A motor's front ball bearing sits in an aluminium hub that loses its grip when hot. This part keeps the outer ring in place. The datum is the bearing's rear face, in mm.

- Bearing: 52 outside; the inner ring, 33.6 outside, turns with the shaft and must not be touched.
- The hub round the bearing ends 0.2 short of the datum.
- Three M3 screws on a 63 circle come through the hub from the far side and end 3.0 behind the datum.
- A rotor plate of 74 diameter turns 4.0 behind the datum.
- The winding's insulation begins at radius 38.2.
- Thrust: up to 490 N, pushing the bearing toward this part.
- About 100 °C, dry. 10,000 a year.

The thrust is 490/3 = 163 N a screw, so a flat ring is enough. It is blanked from DC01 in one stroke of a compound die, then drilled, tapped and zinc plated.

Steel lets the ring carry its own threads: 3 of thickness gives an M3 six turns, and the screw ends flush. No nuts stand toward the rotor, which passes 1.0 away.

The 45 bore overlaps the outer ring by 3.5 all round and stays 5.7 clear of the inner ring. The outside is 74, which leaves 4 of metal beyond each thread and 1.2 to the winding's insulation. Because the bearing stands 0.2 proud, the ring bears on it before it can reach the hub.

The model, in build123d:

```python
"""Bearing retainer."""

from math import cos, radians, sin
from build123d import *

RETAINER_OD, RETAINER_ID, RETAINER_T, RETAINER_PCD, RETAINER_M = 74, 45, 3, 63, 3


def polar(radius, angle):
    return radius * cos(radians(angle)), radius * sin(radians(angle))


def swung(point, angle):
    """A point, with any corner radius it has, turned about the axis."""
    c, s = cos(radians(angle)), sin(radians(angle))
    return (point[0] * c - point[1] * s, point[0] * s + point[1] * c, *point[2:])


def around(points, count):
    return [swung(point, 360 * k / count) for k in range(count) for point in points]


RETAINER_SCREWS = around([polar(RETAINER_PCD / 2, 90)], 3)


def ring(inside, outside, z=0):
    with BuildSketch(Plane.XY.offset(z)) as sketch:
        Circle(outside / 2)
        Circle(inside / 2, mode=Mode.SUBTRACT)
    return sketch.sketch


with BuildPart() as plate:
    extrude(ring(RETAINER_ID, RETAINER_OD), RETAINER_T)
    with Locations(*RETAINER_SCREWS):
        Hole(RETAINER_M / 2)

result = plate.part
```
